When a lifting riser folds down, a long boom settles over its upper arm. Two upright guides on the arm, one on each side, should keep the boom from straying sideways as it comes down.

- Datum: the top of the arm, in the boom's middle plane.
- The boom is 300 mm wide. When level, its underside lies 82 mm above the arm at the guides, and its flat sides begin 114 mm up.
- Hoses lie along the arm, up to 197 mm from the middle plane.
- Each guide stands on a flat strip of the arm's steel beam, from 215 to 236 mm out. From 215 in to 200 mm, the 15 mm plate that closes the beam lies flush with it, and a welded seam joins the two.
- Load: touches only. Allow a tenth of the boom's weight, 1 kN sideways, at the guide's top.
- Four a year, outdoors.

The guide is touched, not leaned on, so a plain upright plate will do. It stands along the arm, 10 mm thick, with its middle 222 mm out. That puts it on the flat strip, clear of the hoses, and leaves 67 mm to the boom's side.

It is 190 mm high, so it overlaps the boom's flat side by 76 mm. The foot is 160 mm long and the top 120 mm, with 30 mm corners that won't snag a hose or lead.

Two 44 mm holes pierce it. With 1 kN at the top, the lower hole is the weakest place: 130 N·m on a remaining 103 × 10 mm gives 75 MPa, far below what S355 bears.

A laser blank needs no bending, and its straight foot takes a fillet weld on each side. The inner weld runs over the beam's seam, 2 mm away, so the seam is ground flush there first. The cut edges round the outline are broken by 0.3 mm. So are those of the two holes, on both sides: a finger fits in, and left as cut they would be sharp.

The model, in CadQuery:

```python
"""Boom guide. The origin lies on the arm's axis, 80 below its top, and in the middle of the plate's thickness, 222 out from the boom's middle plane; y runs along the arm from its pin at the elbow, z up."""

import cadquery as cq

EDGE_BREAK = 0.3  # on the cut edges that a hand meets
BEAM_DEEP = 160

low = BEAM_DEEP / 2

result = (
    cq.Workplane("YZ")
    .polyline([(250, low), (410, low), (390, low + 190), (270, low + 190)])
    .close()
    .pushPoints([(330, low + 60), (330, low + 135)])
    .circle(44 / 2)
    .extrude(5, both=True)
    .edges("|X and >Z")
    .fillet(30)
    .faces("|X")
    .edges()
    .chamfer(EDGE_BREAK)
)
```
